Operators reach a touch screen through a small glazed door. The bezel is the fixed frame round that door, seen from the front and carrying its pivots.

Datum: middle of the frame; x toward the hinge side, z up; mm.

- Two upright profiles, 30 wide, with slots for M5 nuts at x = ±222.5. The bay between the rails above and below is 500 high, and neighbouring panels leave 475 for the width.
- Door leaf: x = -213.5 to 204.5, z = ±222, 3.04 thick, to lie flush. It weighs about 1.1 kg.
- Two concealed pivots need a 3 gap at top and bottom. Their blocks lie behind the frame, with M3 threads at x = 188 and 201, z = ±231.
- On the latch side the leaf closes against the profile.
- 12 a year; wiped often, oily dust.

To lie flush, the frame takes the leaf's own gauge: 3.04 mm aluminium 5052, laser cut in one piece and powder coated. Four mitred strips would need joining and would show it.

The outside is 475 x 496 mm. The opening is 424 x 450 mm, which leaves 3 mm round the leaf on all sides, as the pivots ask.

The opening is off centre. On the hinge side the frame is 30 mm wide and covers its profile. On the latch side it is only 21 mm, so that the leaf can reach over the profile and shut against it.

Six 5.5 mm holes follow the profile slots, three to a side. The pivots hang on two 3.4 mm holes each, in strips 23 mm high. At 11 N the door asks little of them.

CAD program (CadQuery, mm):

```python
"""Bezel, drawn flat: Y is the brief's z, and Z points out to the front from the frame's back face."""

import cadquery as cq

grid, bar = 30, 60
mid_z = 1330
top_z = 1890
eaves_z = top_z - bar
stout = 3.04
screen_y0 = 175
screen_y1 = 650
screen_w, screen_h = screen_y1 - screen_y0, eaves_z - mid_z
bezel_rows = (-205, 0, 205)
screen_door_h = 444
screen_door_gap = 3
screen_door_lap = 6
hinge_edge, latch_edge = screen_w / 2 - grid - screen_door_gap, grid - screen_w / 2 - screen_door_lap
pintle_x = hinge_edge - 10
pintle_holes = [(-6.5, 9), (6.5, 9)]
clearance = {3: 3.4, 4: 4.5, 5: 5.5, 6: 6.6}


def pintle_screws(holes):
    return [(pintle_x + x, s * (screen_door_h / 2 + z)) for s in (-1, 1) for x, z in holes]


def screen_door_opening(gap):
    return (
        cq.Workplane("XY")
        .center((latch_edge + hinge_edge) / 2, 0)
        .rect(hinge_edge - latch_edge + 2 * gap, screen_door_h + 2 * gap)
        .extrude(stout)
        .edges("|Z")
        .fillet(2 + gap)
    )


frame = (
    cq.Workplane("XY")
    .rect(screen_w, screen_h - 4)
    .extrude(stout)
    .edges("|Z")
    .fillet(3)
    .cut(screen_door_opening(screen_door_gap))
)

result = (
    frame.faces(">Z")
    .workplane(origin=(0, 0, 0))
    .pushPoints([(s * (screen_w - grid) / 2, z) for s in (-1, 1) for z in bezel_rows])
    .hole(clearance[5])
    .pushPoints(pintle_screws(pintle_holes))
    .hole(clearance[3])
)
```
